- Covers the front left post of a packaging cell, hides its wiring and holds the operator's controls.
- Datum: the post's inner side, its front face and the floor. The post is 120 mm wide.
- Seven M6 threads in the inner side, 16 mm behind the front face, from 325 mm up in steps of 266.
- Door pivots on that side begin 32 mm behind the front face. The open door stands 8 mm off that side.
- Five 22 mm control devices, 104 mm outward, at heights 1,549, 1,583, 1,620, 1,690 and 1,783 mm. A 3 mm panel lies in front of the cover; the devices reach 22 mm back from its face.
- An 8 mm cable climbs beside the post, 150 mm outward.
- Free room: 190 mm outward, 38 mm forward, heights 165 to 2,070 mm.
- One per cell, 100 a year.

The devices set the depth. I put the front 28 mm before the post; with the 3 mm panel on it, 9 mm stay free behind the longest device.

The cover is one piece of 2 mm DC01 with three faces:

- a 55 mm lip along the post's inner side, which takes the screws and ends 5 mm before the door pivots;
- a front 182 mm wide, with five 22.3 mm holes;
- a 150 mm side, which leaves 58 mm beside the post for the cable and stiffens the free edge.

All screws sit in the lip, so none shows from the front. They have button heads: with the lip they stand 5.3 mm off the post, and the open door clears them. The cover runs from 185 to 2,040 mm, clear of what lies above and below. Laser cutting places the holes, two folds make the shape, and powder coating protects the plain steel.

The part in build123d (millimetres):

```python
"""Cladding left.

The origin lies on the post's centre line, 60 mm outward of its inner side and 110 mm behind its front face,
and 185 mm above the floor, at the cover's lower edge. Outward is -x, forward is -y.
"""

from build123d import *

POST_W = 120
POST_D = 220
POST_X, POST_Y = 1120, 1352
POST_IN = POST_X - POST_W / 2
CLAD_T, CLAD_X, CLAD_Y, CLAD_Z, CLAD_TOP = 2, 1240, 1490, 185, 2040
CLAD_LIP, CLAD_SIDE, CLAD_NOTCH = 55, 150, 20
CLAD_SCREW_Y = 1446
CLAD_SCREW_Z = [325 + 266 * k for k in range(7)]
PANEL_X = -1164
LAMP_Z, STOP_Z, BUTTON_Z, BUTTON_HOLE = 1783, 1690, (1620, 1583, 1549), 22.3
CLEAR = {3: 3.4, 4: 4.5, 5: 5.5, 6: 6.6, 8: 9, 10: 11, 12: 13.5, 16: 17.5}
UP = (0, 0, 1)
LEFT = (-1, 0, 0)
RIGHT = (1, 0, 0)
FRONT = (0, -1, 0)
BACK = (0, 1, 0)
HANGS = (Align.CENTER, Align.CENTER, Align.MAX)


def facing(way, points):
    """Places on a face that looks along way: for holes, and for the screws in them."""
    return [Plane(origin=p, z_dir=way, x_dir=BACK if abs(way[0]) > 0.5 else RIGHT).location for p in points]


def hole(places, d, depth):
    with Locations(*places):
        Cylinder(d / 2, depth, align=HANGS, mode=Mode.SUBTRACT)


def block(x, y, z, mode=Mode.ADD):
    with Locations((sum(x) / 2, sum(y) / 2, sum(z) / 2)):
        Box(abs(x[1] - x[0]), abs(y[1] - y[0]), abs(z[1] - z[0]), mode=mode)


def folded(path, t, r, plane=Plane.XY):
    """Section of a bent sheet whose outer face follows path, turning left at each bend."""
    ways = [(Vector(b) - Vector(a)).normalized() for a, b in zip(path, path[1:])]
    sides = [Vector(-w.Y, w.X) for w in ways]
    shifts = [(a + b) / (1 + a.dot(b)) for a, b in zip(sides[:1] + sides, sides + sides[-1:])]
    inner = [tuple(Vector(p) + s * t)[:2] for p, s in zip(path, shifts)]
    with BuildSketch(plane) as section:
        with BuildLine():
            FilletPolyline(*path, radius=r + t)
            FilletPolyline(*inner, radius=r)
            Line(path[0], inner[0])
            Line(path[-1], inner[-1])
        make_face()
    return section.sketch


CLAD_PATH = [(POST_IN - CLAD_T, -CLAD_Y + CLAD_LIP), (POST_IN - CLAD_T, -CLAD_Y), (CLAD_X, -CLAD_Y), (CLAD_X, -CLAD_Y + CLAD_SIDE)]
CLAD_PATH = [(x - POST_X, y + POST_Y) for x, y in CLAD_PATH]


def make_cladding_right():
    lip, side = CLAD_PATH[0][0], CLAD_PATH[-1][0]
    with BuildPart() as cladding:
        extrude(folded(CLAD_PATH, CLAD_T, CLAD_T), CLAD_TOP - CLAD_Z, dir=UP)
        for x in (lip, side):
            block((x - 15, x + 15), (-POST_D, POST_D), (0, CLAD_NOTCH), Mode.SUBTRACT)
        hole(facing(LEFT, [(lip, POST_Y - CLAD_SCREW_Y, z - CLAD_Z) for z in CLAD_SCREW_Z]), CLEAR[6], CLAD_T)
    return cladding.part


with BuildPart() as cladding:
    add(mirror(make_cladding_right(), Plane.YZ, mode=Mode.PRIVATE))
    hole(facing(FRONT, [(PANEL_X + POST_X, POST_Y - CLAD_Y, z - CLAD_Z) for z in (LAMP_Z, STOP_Z, *BUTTON_Z)]), BUTTON_HOLE, CLAD_T)

result = cladding.part
```
